The front of a diver-steered hull cart needs one flat part that carries its tubular nose guard and also limits the steering to 30° each way. Positions are from the steering axis, across and ahead.

Requirements:
- Lies against the underside of an aluminium deck, with M8 bolts at (±100, 30), (±138, 30) and (±192, 74).
- Clears the steering tube and its weld, 47 mm in radius.
- A 16 mm pin turns with the fork at 70 mm radius, straight ahead when centred. It must stop at ±30° against 1.8 kN.
- A 25 mm stainless guard tube touches it from below. The tube is bent to 178 mm radius about a point 28 behind the axis and runs 72° each side of straight ahead.
- Two 20 mm stainless braces end on its underside at (±196, -3).
- The turning fork lies 22 mm below the deck. The flange of its stem, 48 mm in radius, stands on it and reaches to 10 mm below the deck.
- Two 17 mm hoses turn with the fork and pass up through the plate's level, 101 mm from the axis and 16° each side of straight ahead when centred.
- Seawater and knocks; 12 a year.

The guard's tubes are stainless and have to be welded on, so the plate is stainless steel 316, 8 mm thick, laser-cut and polished after welding. It leaves 14 mm above the fork, and 2 mm above the flange, which turns under the cut-out for the steering tube.

If the plate lay bare on the aluminium deck, the deck would corrode in seawater where the two touch. So the plate is bedded on polysulphide sealant, which also goes round the bolts and under their nuts. The bolts are tightened while it is wet, until the bed is no thicker than 0.2 mm; that still leaves 13.8 mm above the fork and 1.8 mm above the flange. What squeezes out beside the slot is wiped off, so that the pin runs free. The bolts still join the two metals, so outside the bed the deck relies on its zinc anodes.

A 40 mm band across the cart holds the four inner bolts. Wings run forward over the guard tube, out to the outer bolts, and back to a 40 mm wide pad over each brace. The welds therefore have plate above them.

In the middle, an 88 mm radius lobe carries a curved slot at 70 mm radius. It is 17.2 wide, and its ends are set so that the 16 mm pin touches at exactly 30°. The stop load gives 1,800/(16 x 8) = 14 MPa on the edge. The slot leaves 9.4 mm outside it and 13.4 mm inside, up to a 48 mm radius cut-out that clears the steering tube's weld. The six bolt holes are 9 mm. The hoses pass between the wings, 4.5 mm outside the lobe, so the lobe can't grow.

CAD program (CadQuery, mm):

```python
"""Nose plate. About the steering axis, with ahead along -y; z = 0 is the underside, and the top is bedded against the deck on polysulphide sealant.

Its wings carry the guard tube and the braces, and its slot ends the steering lock.
The y positions among the constants count from a line 288 behind the axis."""

import math
import cadquery as cq

STEER_Y = -288
STEER_LOCK = 30  # 2.8 m turning radius
CLEAR = {5: 5.5, 6: 6.6, 8: 9, 10: 11, 12: 13.5, 16: 17.5}
SLOT_PLAY = 1.2
NOTCH_X = 153
NOSE_Y = -379
NOSE_EDGE_Y = -338
HEAD_SPIGOT = 82
BRACE_TOP = (196, -285)
NOSE_PLATE_X, NOSE_PLATE_W, NOSE_PLATE_T, NOSE_BOLTS_X = 208, 40, 8, (100, 138)
NOSE_LOBE_R, BRACE_PAD = 88, 20
NOSE_WING, WING_BOLT = (100, -412), (192, -362)  # the bolt is reached from below, beside the brace
STEER_STOP_R = 70
LOCK_PIN_D = 16


def polar(r, angle):
    return cq.Vector(r * math.cos(math.radians(angle)), r * math.sin(math.radians(angle)))


def both_sides(points):
    return [(side * x, y) for side in (-1, 1) for x, y in points]


def symmetric(points):
    """The whole outline of its right half."""
    return [*points, *[(-p[0], *p[1:]) for p in reversed(points)]]


def outline(points):
    """The sketch through corners (x, y, radius)."""
    corners = [p[:2] for p in points]
    sketch = cq.Sketch().polygon([*corners, corners[0]])
    for x, y, r in points:
        sketch = sketch.reset().vertices(cq.selectors.NearestToPointSelector((x, y, 0))).fillet(r)
    return sketch.reset()


def stop_slot(pin, r, start, end, depth):
    """The curved slot in which a stop pin turns from start to end, about the origin."""
    slack = math.degrees(SLOT_PLAY / 2 / r)
    start, end, half = start + slack, end - slack, (pin + SLOT_PLAY) / 2
    middle = (start + end) / 2
    return (
        cq.Workplane("XY")
        .moveTo(*polar(r + half, start).toTuple()[:2])
        .threePointArc(polar(r + half, middle), polar(r + half, end))
        .threePointArc(polar(r, end) + polar(half, end + 90), polar(r - half, end))
        .threePointArc(polar(r - half, middle), polar(r - half, start))
        .threePointArc(polar(r, start) + polar(half, start - 90), polar(r + half, start))
        .close()
        .extrude(depth)
    )


NOSE_BOLTS = both_sides([(x, NOSE_EDGE_Y + NOSE_PLATE_W / 2) for x in NOSE_BOLTS_X] + [WING_BOLT])

edge, nose, (wing, tip) = NOSE_EDGE_Y - STEER_Y, NOSE_Y - STEER_Y, NOSE_WING
back, out, pad = edge + NOSE_PLATE_W, BRACE_TOP[0] + BRACE_PAD, BRACE_TOP[1] - STEER_Y + BRACE_PAD

lobe = (
    cq.Workplane("XY")
    .circle(NOSE_LOBE_R)
    .extrude(NOSE_PLATE_T)
    .cut(cq.Workplane("XY").center(0, back + NOSE_LOBE_R).rect(2 * NOSE_LOBE_R, 2 * NOSE_LOBE_R).extrude(NOSE_PLATE_T))
)
wings = cq.Workplane("XY").placeSketch(
    outline(symmetric([(wing, edge, 6), (wing, tip - STEER_Y, 4), (NOTCH_X, nose, 10), (NOSE_PLATE_X, nose, 4), (out, back, 10), (out, pad, 6),
                       (out - 2 * BRACE_PAD, pad, 6), (NOSE_BOLTS_X[-1], back, 10)]))
).extrude(NOSE_PLATE_T)
plate = (
    lobe.union(wings)
    .cut(cq.Workplane("XY").circle(HEAD_SPIGOT / 2 + 7).extrude(NOSE_PLATE_T))  # clear of the head tube's weld
    .cut(stop_slot(LOCK_PIN_D, STEER_STOP_R, -90 - STEER_LOCK, -90 + STEER_LOCK, NOSE_PLATE_T))
    .faces(">Z")
    .workplane(origin=(0, 0, 0))
    .pushPoints([(x, y - STEER_Y) for x, y in NOSE_BOLTS])
    .hole(CLEAR[8])
)

result = plate
```
